A cover is wanted over a microscope turret that rises through the floor of a warm, dark, gas-purged chamber. It keeps light and spills out and gas in. Quantity 400 a year, without press tools.

Datum: centre of the floor's 122 mm opening, at the floor's top; x right, y rearward.

Inside: the working objective, 24 mm across, rises upright through the cover at (0, -35). With the lift down, tips turn up to 25.7 mm high. At full lift, the tip of an idle objective on either side, 8 mm across, reaches 31.5 mm near (±35, -16), and its body comes 50.8 mm from the axis at 20 mm height.

Outside: the plate carrier slides over at 32.3 mm height. A beam with its underside at 13 mm comes within 54.7 mm of the axis from the left. A sensor tube stands 71 mm in front of the axis. Temperature up to 55 °C.

The cover is a round dome, so it can be spun from sheet over one simple former. Soft 3003 aluminium, 1.21 mm thick, suits that.

Height is tight. The inside is 30 mm high, 4.3 mm over the turning tips, and the outside stays 1.1 mm under the carrier. The wall slopes 11 degrees, from 49.5 mm radius at the top to 55.5 at the foot. That lets the part off the former and takes the wall between the idle objective, 0.7 mm clear, and the beam, 0.6 mm clear.

A 25 mm hole passes the working objective with 0.5 mm all round. Two 13 mm holes take the idle tips. Together they leave 756 mm² open, so the chamber needs a steady flow of gas.

The flange ends at 70 mm radius, 1 mm short of the sensor tube. Six M3 screws sit midway across its 9 mm seat on the floor. Black anodising cuts reflections.

The working objective would strike a closed top, and the idle tips, at 31.5 mm, would stand 1.5 mm past its inner face. So the 25 mm hole is at (0, -35) and the 13 mm holes are at (±35.8, -15.6). The six screw holes, 3.4 mm, lie on a 65.5 mm radius, every 60 degrees from the x axis.

The part in build123d (millimetres):

```python
"""Shroud. A spun dome that shuts the chamber over the turret against gas, light and spills; only the working objective and its neighbours' tips pass.

Drawn upside down: the origin is the centre of the top's inner face, 30 mm above the floor, with x right, y toward the front and z down."""

from build123d import *

SHROUD_T = 1.21
SHROUD_H = 30
SHROUD_RADII = (49.5, 55.5, 70)
SHROUD_BEND = 2
SHROUD_LINE = [(0, 0), (SHROUD_RADII[0], 0), (SHROUD_RADII[1], SHROUD_H), (SHROUD_RADII[2], SHROUD_H)]
CUT = Mode.SUBTRACT
HOLES = {"Shroud": []}
# In the top, for the working objective and for the idle tips on either side
HOLES["Shroud"] += [{"at": (x, y, -SHROUD_T), "along": (0, 0, 1), "d": d, "depth": SHROUD_T}
                    for x, y, d in ((0, 35, 25), (-35.755, 15.602, 13), (35.755, 15.602, 13))]
# In the flange, for the M3 screws
HOLES["Shroud"] += [{"at": (Pos(0, 0, SHROUD_H - SHROUD_T) * p).position, "along": (0, 0, 1), "d": 3.4, "depth": SHROUD_T}
                    for p in PolarLocations(65.5, 6)]


def cut_holes(piece):
    """Cuts the noted holes into the part that is being built."""
    drills = []
    for h in HOLES[piece]:
        plane = Plane(h["at"], z_dir=h["along"])
        drills.append(Solid.make_cylinder(h.get("ream", h["d"]) / 2, h["depth"], plane))
        if "tap" in h:
            drills.append(Solid.make_cylinder(h["tap"] / 2, h["tap_depth"], plane))
    add(drills, mode=CUT)


def corner(sketch, u, v):
    return sketch.vertices().sort_by_distance((u, v))[0]


def shroud_line():
    with BuildLine() as line:
        Polyline(*SHROUD_LINE)
        for point, radius in zip(SHROUD_LINE[1:3], (SHROUD_BEND, SHROUD_BEND + SHROUD_T)):
            fillet(corner(line, *point), radius)
    return line.wire()


with BuildPart() as part:
    with BuildSketch(Plane.XZ):
        add(Face(shroud_line().offset_2d(SHROUD_T, side=Side.RIGHT)))
    revolve(axis=Axis.Z)
    cut_holes("Shroud")

result = part.part
```
